A plastic control handle with a flat side is screwed to a round post, a stainless tube 25.4 mm across with a 2.5 mm wall. The M6 screws, 40 mm long, enter from the far side of the post, cross it and go into threaded inserts in the handle.

Tightening must not crush the tube, and the handle must not rock on its curve. Design the piece that sees to both at each screw. The screw's head is 10 mm across. The insert begins at the handle's face; there is 14 mm of depth for the screw's tip.

Allow 2 kN of pull in the screw. It is wiped and rinsed daily. Two per machine, 60 a year.

Both problems have one answer: a sleeve through the post with a flat ring round its end on the handle's side.

The sleeve is 12.4 mm across and 28.4 mm long, the post's diameter and the ring's thickness together. Its far end is level with the post's crown, so the screw's head bears on that end and not on the thin wall. With a 6.6 mm bore, 2 kN gives only 23 MPa in the sleeve, and the tube carries none of it.

The ring is 25 mm across and 3 mm thick. It gives the handle a flat face about as wide as the post. The screw crosses 28.4 mm of metal, so 11.6 mm of it reach into the handle, enough for the insert and short of the hole's bottom.

Both are turned from stainless 304 bar, the same metal as the post, so they can be welded. They are two pieces because of the rinse water. A head in one piece with the sleeve lies on the post's crown and reaches 6.3 mm past the sleeve all round, so no torch gets to the seam and water can creep into the post. The plain sleeve is therefore welded in first, all round on both sides, with a seam of 1.5 mm at most on the handle's side. Then the ring goes over its end. The ring's 12.5 mm bore is bevelled 2 mm beneath to clear the seam. It is welded to the sleeve's end all round, through the 1 mm of bore that the bevel leaves, and dressed flat. The sleeve's leading end is chamfered to find its hole.

The model, in build123d:

```python
"""Handle seat: a sleeve through the post, and the ring that is welded to its end."""

from build123d import *

CLEAR = {4: 4.5, 5: 5.5, 6: 6.6, 8: 9, 10: 11, 12: 13.5, 20: 22}
HANDLE_POST_D = 25.4
SEAT_D, SEAT_T, SEAT_SHANK = 25, 3, 12.4
SEAT_RING_BORE, SEAT_BEVEL = 12.5, 2  # the bevel clears the seam between sleeve and post, 1.5 at most
UP = (Align.CENTER, Align.CENTER, Align.MIN)


def machine(holes):
    for hole in holes:
        with Locations(Plane(hole.at, z_dir=hole.along)):
            if hole.kind == "sink":
                Cone(1.12 * hole.d, hole.d / 2, 0.62 * hole.d, align=UP, mode=Mode.SUBTRACT)
            Cylinder((CLEAR[hole.d] if hole.kind == "sink" else hole.d) / 2, hole.depth, align=UP, mode=Mode.SUBTRACT)
            if hole.kind == "blind":
                Cylinder(hole.core / 2, hole.drilled, align=UP, mode=Mode.SUBTRACT)
                with Locations((0, 0, hole.drilled)):
                    Cone(hole.core / 2, 0, 0.3 * hole.core, align=UP, mode=Mode.SUBTRACT)
            if hole.kind in ("dimple", "dowel"):
                with Locations((0, 0, hole.depth)):
                    Cone(hole.d / 2, 0, 0.3 * hole.d, align=UP, mode=Mode.SUBTRACT)


def section(corners):
    """Half section of a turned piece as (r, z), from corners (diameter, z[, chamfer]): along the bottom, up the outside, back down the bore."""
    points, out = [Vector(c[0] / 2, c[1]) for c in corners], []
    for k, (corner, point) in enumerate(zip(corners, points)):
        near = (points[k - 1], points[(k + 1) % len(points)])
        out += [point + (n - point).normalized() * corner[2] for n in near] if len(corner) > 2 else [point]
    return [(round(p.X, 4), round(p.Y, 4)) for p in out]


SEAT_TOP = HANDLE_POST_D + SEAT_T
SEAT_SLEEVE = [(CLEAR[6], 0), (SEAT_SHANK, 0, 0.5), (SEAT_SHANK, SEAT_TOP), (CLEAR[6], SEAT_TOP)]  # welded into the post before the ring goes on
SEAT_RING = [(SEAT_RING_BORE, HANDLE_POST_D, SEAT_BEVEL), (SEAT_D, HANDLE_POST_D), (SEAT_D, SEAT_TOP, 0.5), (SEAT_RING_BORE, SEAT_TOP)]
WELD_LOW, WELD_IN, WELD_OUT = HANDLE_POST_D + SEAT_BEVEL, SEAT_SHANK - 1, SEAT_RING_BORE + 1
SEAT_WELD = [(WELD_IN, WELD_LOW), (WELD_OUT, WELD_LOW), (WELD_OUT, SEAT_TOP), (WELD_IN, SEAT_TOP)]  # joins ring and sleeve above the bevel, dressed flat
holes = ()

with BuildPart() as piece:
    with BuildSketch(Plane.XZ):
        for corners in (SEAT_SLEEVE, SEAT_RING, SEAT_WELD):
            Polygon(*section(corners), align=None)
    revolve(axis=Axis.Z)
    machine(holes)

result = piece.part
```
